The back half of a robot forearm's skin keeps fingers off the servos inside and guides their cooling air. 200 a year, for indoor use.

Datum: the forearm's axis, z = 0 at the ledge on which the skin stands.
- Rims hold its edges from outside, with inner faces 39.2 from the axis, up to z = 2 and again from z = 198. The upper stop is at z = 200.
- Lips behind the sides stand at x = ±38. Rubber bumpers press on the sides from inside at y = 14, z = 100, with their free tips at x = ±38.5.
- A matching front half meets it at y = 0.
- It carries a 40 x 40 x 10 fan at z = 25 in the middle of the back, blowing inward: M3 holes on a 32 square, bore 37.4, hub 21, 11 m³/h free flow. The air must leave near the top.
- It comes off with the hand in place, once the cap above is removed.

Nothing heavier than a fan hangs on this skin, so thin sheet will do: 5052-H32, 0.5 mm thick, about 40 g. It is laser-cut flat with all its openings, bent to a U with 8.9 mm corners, and painted.

Outside it measures 77.8 mm across, which leaves 0.3 mm to each rim and 0.4 mm to the lips. The bumpers are squeezed 0.1 mm and keep the long sides from rattling. A height of 199.5 mm leaves 0.5 mm under the upper stop. With the cap off, the cover lifts out of the lower rim and comes away backward.

Eight 3 mm slots of graded length make the fan's grille. About 490 mm² of their opening lies before the fan's ring of 750, and 1.5 mm bars stay between them. Eight slots of 3 x 30 mm at z = 170 let the air out through 705 mm². At half the free flow that is only 2.2 m/s.

The part in CadQuery (millimetres):

```python
"""Rear cover, drawn with its back toward -y. On the forearm it stands turned half round about z, with its back toward +y."""

import cadquery as cq

CLEAR_M3 = 3.4  # clearance holes
PLATE_T = 10
ARM_W, ARM_R = 80, 10  # section of the forearm
FOOT_H = 38
RIM_H = 2
COVER_T, COVER_W, COVER_SEAM = 0.5, 77.8, 0.3
VENT_W, VENT_LENGTH, VENT_COUNT, VENT_PITCH, VENT_Z = 3, 30, 8, 7, 170  # the air leaves high in the rear cover
FAN_HOLES, FAN_Z = 32, 25  # blows in low in the rear cover
GRILLE_PITCH, GRILLE = 4.5, (20, 30, 35, 37, 37, 35, 30, 20)  # lengths of the slots before it
COVER_R = ARM_R - (ARM_W - COVER_W) / 2
CAP_Z0 = 244
COVER_Z = PLATE_T + FOOT_H - RIM_H
COVER_H = CAP_Z0 + RIM_H - COVER_Z - 0.5


def rounded_block(width, r):
    return (
        cq.Workplane("XY")
        .box(width, width, COVER_H, centered=(True, True, False))
        .edges("|Z")
        .fillet(r)
    )


def make_front_cover():
    front = cq.Workplane("XY", origin=(0, -COVER_SEAM / 2 - ARM_W / 2, 0)).rect(2 * ARM_W, ARM_W).extrude(COVER_H)
    return (
        rounded_block(COVER_W, COVER_R)
        .cut(rounded_block(COVER_W - 2 * COVER_T, COVER_R - COVER_T))
        .intersect(front)
    )


COVER_SLOTS = ([((k - (VENT_COUNT - 1) / 2) * VENT_PITCH, VENT_Z, VENT_LENGTH) for k in range(VENT_COUNT)]  # x, z, length
               + [((k - (len(GRILLE) - 1) / 2) * GRILLE_PITCH, FAN_Z, length) for k, length in enumerate(GRILLE)])

openings = cq.Workplane("XZ")
for x, z, length in COVER_SLOTS:
    openings = openings.pushPoints([(x, z)]).slot2D(length, VENT_W, 90)
openings = openings.extrude(ARM_W)

fan_holes = (
    cq.Workplane("XZ", origin=(0, 0, FAN_Z))
    .rarray(FAN_HOLES, FAN_HOLES, 2, 2)
    .circle(CLEAR_M3 / 2)
    .extrude(ARM_W)
)

result = make_front_cover().cut(openings).cut(fan_holes)
```
